Design the clamp plate that holds a bench plane's blade on its bed. It must come off by hand, leaving the screw it hooks under in place.

Datum: cutting edge and the blade's upper face; distances up the blade, heights square to it.
- At 10 mm it presses in a straight line across the 50 mm width, on a flat land 3.8 mm high.
- At 61 mm stands the fixed screw: 6 mm shank, domed head 10.4 mm across and 3.6 mm high, its underside at 12 mm.
- At 119 mm an M6 thumbscrew runs through the plate and pushes on the blade assembly, whose top is 2 mm high there. Its 19 mm head has its underside at 24 mm when tight.

The thumbscrew can reach 800 N. The blade is fed 3 mm each way under the clamped plate, which must not creep off its screw. The body's cheeks stand 53.6 mm apart. The plate is in full view and is handled with damp hands. Quantity: 20,000 a year.

The fixed screw is a fulcrum: 800 N at 58 mm from it gives 910 N at the lip, 51 mm away. The bending is greatest at the screw, 46,400 N·mm. I keep the full 50 mm width there and make the plate solid. Beside the head's seat remain 39 mm of metal, 6.6 mm thick, at about 165 MPa. Grey iron would have little in hand, so I use ductile iron.

A keyhole lets the plate off. Its 11 mm round drops over the head, and the plate is drawn up 7 mm until the shank stands at the end of a 6.5 mm slot. The head then sits in a round seat 1 mm deep, so the moving blade can't drag the plate back to the round.

The lip is undercut by 2 degrees, so that it bears with its front edge at 10 mm. Above the screw the plate narrows to about 21 mm.

It is sand cast with a flat back on the parting. Lip, keyhole and seat are milled, the thumbscrew's hole is tapped, and the plate is polished and chromed.

The model, in CadQuery:

```python
"""Cap."""

import cadquery as cq

M6 = 6
DRAFT = 1.5
STOCK = 1.5
IRON_W = 50
BREAKER_T = 2
ARCH_RISE = 1.8
CAP_TOP, CAP_LIP_LEVEL = 133, ARCH_RISE + BREAKER_T
CAP_LIP_V, CAP_UNDERCUT = 10, 2  # the lip bears with its front edge, behind the shaving's path and over the frog's toe
CAP_LAND, CAP_BEVEL = 0.5, 45
CAP_SIDE = [(IRON_W / 2, CAP_LIP_V - STOCK, 1), (IRON_W / 2, 71, 5), (11.5, 94, 55), (10.5, CAP_TOP - 2.5, 2), (0, CAP_TOP, 25)]
CAP_FACE = [(CAP_LIP_V - 3, 5.3, 0), (30, 9.7, 500), (135, 22.5, 0)]
CAP_BACK_LEVEL, CAP_TILT = 0.5, 6  # solid, with a flat back: it bears 800 N at the thumbscrew
CAP_BACK = cq.Plane(cq.Location((0, 0, CAP_BACK_LEVEL), (CAP_TILT, 0, 0)))
KEY_D, KEY_W, KEY_END, KEY_SHIFT = 11, 6.5, 79.5, 7  # the screw stands at the slot's lower end, below the keyhole's round
KEY_SEAT = 1  # the screw's head is sunk in a round seat, which holds the cap both ways as the iron is fed
PIVOT_V, PIVOT_LEVEL = 61, 12
PIVOT_HEAD_H = 3.6
THUMB_V, THUMB_L = 119, 22


def outline(corners):
    points = [c[:2] for c in corners]
    sketch = cq.Sketch().polygon(points + points[:1])
    for a, b, radius in corners:
        if radius:
            sketch.reset().vertices(cq.selectors.NearestToPointSelector((a, b, 0))).fillet(radius)
    return sketch.reset()


def both_sides(half):
    return half + [(-a, b, radius) for a, b, radius in reversed(half) if a]


def cap_casting():
    casting = cq.Workplane(CAP_BACK).placeSketch(outline(both_sides(CAP_SIDE))).extrude(10, taper=DRAFT)
    face = (
        cq.Workplane("YZ")
        .placeSketch(outline([(CAP_FACE[0][0], 0, 0), *CAP_FACE, (CAP_FACE[-1][0], 0, 0)]))
        .extrude(IRON_W, both=True)
    )
    return casting.intersect(face)


# the lip is undercut, trimmed and bevelled
lip = (
    cq.Workplane("YZ", origin=(0, CAP_LIP_V, CAP_LIP_LEVEL))
    .moveTo(0, 0)
    .lineTo(CAP_TOP, 0)
    .lineTo(CAP_TOP, CAP_LAND)
    .polarLine(CAP_TOP, 90)
    .lineTo(CAP_TOP, CAP_LAND + CAP_TOP)
    .close()
) if False else (
    cq.Workplane("YZ", origin=(0, CAP_LIP_V, CAP_LIP_LEVEL))
    .moveTo(0, 0)
    .lineTo(0, CAP_LAND)
    .polarLine(2 * CAP_TOP, CAP_BEVEL)
    .vLineTo(0)
    .close()
)
lip = lip.extrude(IRON_W, both=True).rotate(
    (0, CAP_LIP_V, CAP_LIP_LEVEL), (1, CAP_LIP_V, CAP_LIP_LEVEL), CAP_UNDERCUT
)
cap = cap_casting().intersect(lip)

# keyhole
cap = cap.cut(cq.Workplane("XY", origin=(0, PIVOT_V + KEY_SHIFT, 0)).circle(KEY_D / 2).extrude(THUMB_L))
cap = cap.cut(
    cq.Workplane("XY", origin=(0, (PIVOT_V + KEY_END - KEY_W / 2) / 2, 0))
    .slot2D(KEY_END - PIVOT_V + KEY_W / 2, KEY_W, 90)
    .extrude(THUMB_L)
)

# the head's way from the round to its seat
cap = cap.cut(
    cq.Workplane("XY", origin=(0, PIVOT_V + KEY_SHIFT / 2, PIVOT_LEVEL + KEY_SEAT))
    .slot2D(KEY_SHIFT + KEY_D, KEY_D, 90)
    .extrude(PIVOT_HEAD_H)
)
cap = cap.cut(cq.Workplane("XY", origin=(0, PIVOT_V, PIVOT_LEVEL)).circle(KEY_D / 2).extrude(KEY_SEAT))

cap = cap.cut(cq.Workplane("XY", origin=(0, THUMB_V, 0)).circle(M6 / 2).extrude(THUMB_L))

result = cap
```
